An air gripper needs an oval piston for a 65 x 47 mm bore, 1,500 a year. Heights are from the 28 mm stop ring that it meets when open; it strokes 16.6 mm down.
- Above: ceiling at +8. A boss, 48.6 x 30.6 mm, hangs to +0.5, and a 20 mm neck to −22.4.
- Below: it stops on an oval shoulder at −15.4, whose opening is 60.4 x 42.4 mm. The chamber's floor is at −50.9, with a 13 mm recess for the screw head to −54.4.
- Rod: steel, 14 mm, ends at −29.9. Its last 2.2 mm is 12.9 mm across with flats 11.94 mm apart, parallel to the bore's flat walls. An M6 thread takes a screw from below, head 3.3 mm high.
- Springs, standing at −54.4: 40.5 mm outside, 4 mm wire, 51.4 mm long when open; 31.4 mm, 3 mm wire, 48.4 mm long. Together 524 to 791 N.
- Magnetic switches lie outside both flat walls, 27.6 mm from the centre.

Air at 6.5 bar acts on either side, for millions of strokes.

The neck fills the middle of the bore, so the piston becomes a cup round it: 24 mm outside, 20.8 mm inside, down to the rod's end. The rod's guide then costs no extra height. At 2.5 kN the cup's wall sees 2,500 / 113 = 22 MPa at most.

It is milled from 7075 and hard anodised, which keeps the moving mass low and gives the springs a hard seat. Rim, seal groove and rod seat are cut in one set-up, so they share one axis.

The rim is 6 mm high, room for a quad ring, and stands 0.35 mm off the bore so that only rubber touches. Below it the belly narrows to 59.4 x 41.4 mm and enters the shoulder's opening. Steps of 32 and 24.9 mm centre the two springs. A pocket with flats 12 mm apart fits the rod's flats and keeps the oval square to the bore. Two 3.1 mm holes, 18.5 mm from the centre, hold magnets for the switches.

The part in CadQuery (millimetres):

```python
"""Piston, open. Z points up; the stop ring, from which the brief gives heights, is at Z = 57.4."""

from math import radians, tan
import cadquery as cq

SIDES = (-1, 1)
LEAD = 0.3  # lead-in at holes, seats and spigots
STROKE = 13
RAMP_ANGLE = 38
PISTON_STROKE = round(STROKE / tan(radians(RAMP_ANGLE)), 1)
ROD_D = 14
ROD_END_Z = 27.5
TANG_FLATS = 12
PISTON_SCREW_HOLE = 6.4
BORE = (65, 47)
BOSS_GAP, BOSS_Z = 8.2, 57.4  # the gap between boss and bore, and the stop ring's height
NECK_D = 20
NECK_Z = 35
SPIGOT_Z = 42
CHAMBER_GAP = 2.3
RIM_Z, RIM_HEIGHT = SPIGOT_Z + PISTON_STROKE, 6
PISTON_TOP_Z, PISTON_Z = RIM_Z + RIM_HEIGHT, BOSS_Z - 3
PISTON_PLAY = 0.35  # bush, pilot and flats hold the rim within 0.3, so that only the quad ring touches the bore
RECESS_GAP, BELLY_GAP = BOSS_GAP - 0.5, CHAMBER_GAP + 0.5
CUP_D, CUP_Z = 24, 24
TANG_POCKET = (13.9, 4)  # diameter, corner
QUAD_Z = RIM_Z + RIM_HEIGHT / 2
QUAD_GROOVE = (3.2, 2.28)
SEAL_SEAT = 1.15
MAGNET, MAGNET_Y = (3, 6), 18.5
INNER_SEAT_Z = PISTON_Z - 3
PILOT_HEIGHT, PILOT_PLAY, PILOT_LEAD = 4, 0.5, 0.4
OUTER_SPRING = {"wire": 4, "outer": 40.5}
INNER_SPRING = {"wire": 3, "outer": 31.4}
OUTER_PILOT_D, INNER_PILOT_D = [spring["outer"] - 2 * spring["wire"] - PILOT_PLAY for spring in (OUTER_SPRING, INNER_SPRING)]
HUB = [(OUTER_PILOT_D, INNER_SEAT_Z), (INNER_PILOT_D, INNER_SEAT_Z - PILOT_HEIGHT), (CUP_D, CUP_Z)]  # steps under the piston: diameter, end

# Flat seats: diameter, depth, lead-in
CUP_BORE = (NECK_D + 0.8, BOSS_Z - NECK_Z + 0.5, 0.8)
ROD_SEAT = (ROD_D, 5, LEAD)  # 14 H7
MAGNET_SEAT = (MAGNET[0] + 0.1, MAGNET[1] + 0.2, 0.2)
ROD_SEAT_Z = BOSS_Z - CUP_BORE[1]
TANG_POCKET_Z = ROD_SEAT_Z - ROD_SEAT[1]
CENTRE_SEAT_D = 9.8


def at_height(z):
    return cq.Workplane("XY", origin=(0, 0, z))


def inside_bore(gap):
    return [size - 2 * gap for size in BORE]


def seat(d, depth, lead):
    """The room of a flat seat that runs down from the origin, with its lead-in."""
    r = d / 2
    return (
        cq.Workplane("XZ")
        .polyline([(0, 0), (r + lead, 0), (r, -lead), (r, -depth), (0, -depth)])
        .close()
        .revolve(360, (0, 0), (0, 1))
    )


piston = (
    at_height(RIM_Z)
    .slot2D(*inside_bore(PISTON_PLAY))
    .extrude(RIM_HEIGHT)
    .faces("|Z")
    .edges()
    .chamfer(LEAD)
)
groove_width, groove_depth = QUAD_GROOVE
groove = (
    at_height(QUAD_Z)
    .slot2D(*BORE)
    .extrude(groove_width / 2, both=True)
    .cut(at_height(QUAD_Z).slot2D(*inside_bore(groove_depth)).extrude(groove_width, both=True))
)
piston = piston.cut(groove)

# The belly passes into the shoulder's opening; the hub's steps centre the springs
belly = at_height(PISTON_Z).slot2D(*inside_bore(BELLY_GAP)).extrude(RIM_Z - PISTON_Z)
piston = piston.union(belly).faces("<Z").edges().chamfer(LEAD)
for d, z in HUB:
    step = at_height(z).circle(d / 2).extrude(PISTON_Z - z)
    piston = piston.union(step).faces("<Z").edges().chamfer(PILOT_LEAD)

# Room for boss and neck, and the rod's seat
recess = at_height(BOSS_Z).slot2D(*inside_bore(RECESS_GAP)).extrude(PISTON_TOP_Z - BOSS_Z)
pocket_height = TANG_POCKET_Z - ROD_END_Z
pocket = (
    at_height(ROD_END_Z)
    .circle(TANG_POCKET[0] / 2)
    .extrude(pocket_height)
    .intersect(at_height(ROD_END_Z).rect(CUP_D, TANG_FLATS).extrude(pocket_height))
    .faces("|Y")
    .edges("|Z")
    .fillet(TANG_POCKET[1])
)
piston = (
    piston.cut(recess)
    .cut(pocket)
    .cut(seat(*CUP_BORE).translate((0, 0, BOSS_Z)))
    .cut(seat(*ROD_SEAT).translate((0, 0, ROD_SEAT_Z)))
    .copyWorkplane(at_height(ROD_END_Z))
    .pushPoints([(0, 0)])
    .cboreHole(PISTON_SCREW_HOLE, CENTRE_SEAT_D, SEAL_SEAT)
)
for s in SIDES:
    piston = piston.cut(seat(*MAGNET_SEAT).translate((0, s * MAGNET_Y, PISTON_TOP_Z)))

result = piston
```
